This part joins a drive wheel to its shaft on a mowing robot. Distances run outward along the axle from the shaft's shoulder.

**Shaft:** seat 35.97 mm in diameter from 0 to 47, then an M25 thread with a washer and nut. A 10 x 8 x 40 key is centred at 24 and sunk 5 mm into the shaft.

**Wheel rim:** its 4 mm disc seats at 22. It has holes for five M12 studs on a 112 mm circle, and a 67 mm centre bore. Inside, the rim leaves 170 mm of diameter.

**Bearing housing:** a fixed snout of 84 mm diameter ends at -6, with the shaft seal just inside it. Long wet grass must not wrap its way to that seal.

Peak torque is 400 Nm in either direction. The wheel carries 2 kN, doubled over bumps. Yearly need: 80.

The key decides the material. At 400 Nm its flank pushes with 400 / 0.018 = 22 kN on about 30 x 3 mm, which is 247 MPa, reversing at every change of direction. Plain carbon steel would leave little margin, so I take 42CrMo4.

All the working faces are round about one axis, so the hub is turned, then broached for the key and tapped. It is zinc plated.

The bore is 48 mm long, 1 mm more than the shaft's seat, so the nut clamps the hub and not the shaft's step. The flange is 18 mm thick, which gives the studs 1.5 diameters of thread. Its 142 mm diameter leaves 9 mm outside their holes. A 66.8 mm spigot centres the rim.

Inboard, a skirt with an 87 mm bore reaches 8 mm over the housing's snout with 1.5 mm of radial gap. Grass winds on the outside, away from the seal.

The part in OpenSCAD (millimetres):

```openscad
// Wheel hub. Its skirt overlaps the bearing housing and keeps grass off the seal.
//
// z runs outward along the axle from the robot's middle; the shaft's shoulder is at z = 518.

$fn = 96;
eps = 0.01;

RIM_SEAT = 540;
// 5 x 112 rim with a centre bore of 67
WHEEL_STUDS = 5;
WHEEL_PCD = 112;
WHEEL_PILOT = 67;
HUB_FROM = 518;
HUB_TO = 566;
HUB_FLANGE = 18;
HUB_BORE = 36;
WHEEL_KEY = [10, 8, 40, 5];

SKIRT_FROM = 504;
SKIRT_OUTSIDE = 97;
SKIRT_INSIDE = 87;
FLANGE_DIAMETER = 142;
PILOT_DIAMETER = WHEEL_PILOT - 0.2;
STUD_HOLE = 12;
edge = 1;

// Turned contours as [diameter, z]; every outside corner has a lead-in chamfer.
HUB_OUTSIDE = [
    [SKIRT_OUTSIDE - 2 * edge, SKIRT_FROM],
    [SKIRT_OUTSIDE, SKIRT_FROM + edge],
    [SKIRT_OUTSIDE, RIM_SEAT - HUB_FLANGE],
    [FLANGE_DIAMETER - 2 * edge, RIM_SEAT - HUB_FLANGE],
    [FLANGE_DIAMETER, RIM_SEAT - HUB_FLANGE + edge],
    [FLANGE_DIAMETER, RIM_SEAT - edge],
    [FLANGE_DIAMETER - 2 * edge, RIM_SEAT],
    [PILOT_DIAMETER, RIM_SEAT],
    [PILOT_DIAMETER, HUB_TO - edge],
    [PILOT_DIAMETER - 2 * edge, HUB_TO]
];
HUB_INSIDE = [
    [HUB_BORE + 2 * edge, HUB_TO],
    [HUB_BORE, HUB_TO - edge],
    [HUB_BORE, HUB_FROM + edge],
    [HUB_BORE + 2 * edge, HUB_FROM],
    [SKIRT_INSIDE, HUB_FROM],
    [SKIRT_INSIDE, SKIRT_FROM + edge],
    [SKIRT_INSIDE + 2 * edge, SKIRT_FROM]
];

// Revolves the contours about z.
module turned(outside, inside) {
    rotate_extrude($fn = 192)
        polygon([for (p = concat(outside, inside)) [p[0] / 2, p[1]]]);
}

module keyway(width, reach, start, end) {
    translate([0, -width / 2, start - eps])
        cube([reach, width, end - start + 2 * eps]);
}

module stud_holes(start, end) {
    for (k = [0 : WHEEL_STUDS - 1])
        rotate([0, 0, k * 360 / WHEEL_STUDS])
            translate([WHEEL_PCD / 2, 0, start])
                cylinder(d = STUD_HOLE, h = end - start + eps);
}

WHEEL_KEYWAY = [WHEEL_KEY[0] + 0.04, HUB_BORE / 2 + 3.3];

difference() {
    turned(HUB_OUTSIDE, HUB_INSIDE);
    keyway(WHEEL_KEYWAY[0], WHEEL_KEYWAY[1], HUB_FROM, HUB_TO);
    stud_holes(HUB_FROM, RIM_SEAT);
}
```
